Behind its two legs, a 140 g walking toy rests on a tail that must bend as the body rolls by some 15 degrees, yet never fold. The piece wanted hangs from an M4 screw: its top meets the underside of a nut, the thread reaches 11.3 mm down from there, and a 4 mm round tip, 16 mm long, has to be held at the lower end so that it touches the floor 44.5 mm below the nut. It carries up to 0.8 N, is fitted by hand without glue, and is needed 5,000 times a year.

Hose does three jobs at once here: it grips the thread, holds the tip and flexes between them. It is bought by the metre and cut to 41 mm, which leaves 3.5 mm of the tip showing.

The bore is 3.7 mm, so both the 4 mm thread and the tip stretch it and stay put without glue. The outside is 6 mm.

The 17 mm between screw and tip are empty, and there the hose could buckle. Its section has an inertia of 54 mm⁴. With the stiff tip below, it folds at (0.88 / 17)² × E × 54. Soft hose of 6 MPa gives 0.9 N, hardly more than the load. Polyurethane of Shore 95 A, with 30 MPa, gives about 4 N and still bends with the roll.

The part in OpenSCAD (millimetres):

```openscad
// Tail tube.

$fn = 96;

eps = 0.01;

// a hand's 70 N stretches it over screw and tip; drawn unstretched
outside = 6;
bore = 3.7;
length = 41;

difference() {
    cylinder(d = outside, h = length);
    translate([0, 0, -eps])
        cylinder(d = bore, h = length + 2 * eps);
}
```
